This plate closes a small door lock over its bolt and tumbler, and it must let a key in but hold it once turned, because the door is pulled open by the key with up to 40 N. Taking the first of two posts as origin, the second is 42 mm along; both end in shoulders with 3 mm spigots, and the wooden stile is 4.7 mm beyond the shoulders. The key's axis is 26 mm along and 15.5 mm down, with a 6.5 mm stem and a bit 3.5 mm thick that reaches 12 mm down; 3 mm fixing screws pass at 10 mm along, 22 above and below, and a spring moves from 11.7 mm above the posts' line upward. Sixty are needed a year.

The cover needs metal in two places: across the posts, and round the key. I laser-cut it flat from 2 mm DC01, with no bends.

A band 18 mm wide with round ends joins the posts, with a 3.1 mm hole for each spigot. It reaches 9 mm up, so the spring passes above it. From the band a tongue 22 mm wide hangs down to 27 mm, and its edge stays 5 mm from the nearest screw's centre.

The keyhole is a 7.2 mm round hole with a 4.4 mm slot. The bit reaches 27.5 mm down, just past the tongue's end, so the slot runs out through the edge. That leaves a leg on each side, and the turned bit catches behind one of them.

Pulled with 40 N about 7 mm from its root, a leg sees 40 × 7 / 4.9 = 57 MPa beside the round hole, well within mild sheet.

The model, in CadQuery:

```python
"""Lock cover. Keeps bolt and tumbler in, and the key too once it is turned.

The origin is on the posts' line, 18 mm before the first post; x runs along toward the second post, and y up.
"""

import cadquery as cq

SHEET = 2
POSTS = (18, 60)
POST_HOLE = 3.1
KEY_X = 44
KEY_Y = -15.5
COVER_R, COVER_W, COVER_DROP = 9, 22, 27
KEYHOLE_D = 7.2
KEYHOLE_W = 4.4


def keyhole(d, w, reach):
    """A round hole with a slot below it."""
    slot = cq.Workplane("XY").center(0, -reach / 2).slot2D(reach, w, 90).extrude(SHEET)
    return cq.Workplane("XY").circle(d / 2).extrude(SHEET).union(slot)


drop = (
    cq.Workplane("XY")
    .center(KEY_X, -COVER_DROP / 2)
    .rect(COVER_W, COVER_DROP)
    .extrude(SHEET)
    .edges("|Z")
    .fillet(2)
)

post_holes = (
    cq.Workplane("XY")
    .pushPoints([(x, 0) for x in POSTS])
    .circle(POST_HOLE / 2)
    .extrude(SHEET)
)

cover = (
    cq.Workplane("XY")
    .center(sum(POSTS) / 2, 0)
    .slot2D(POSTS[1] - POSTS[0] + 2 * COVER_R, 2 * COVER_R)
    .extrude(SHEET)
    .union(drop)
    .cut(keyhole(KEYHOLE_D, KEYHOLE_W, COVER_DROP).translate((KEY_X, KEY_Y, 0)))
    .cut(post_holes)
)

result = cover
```
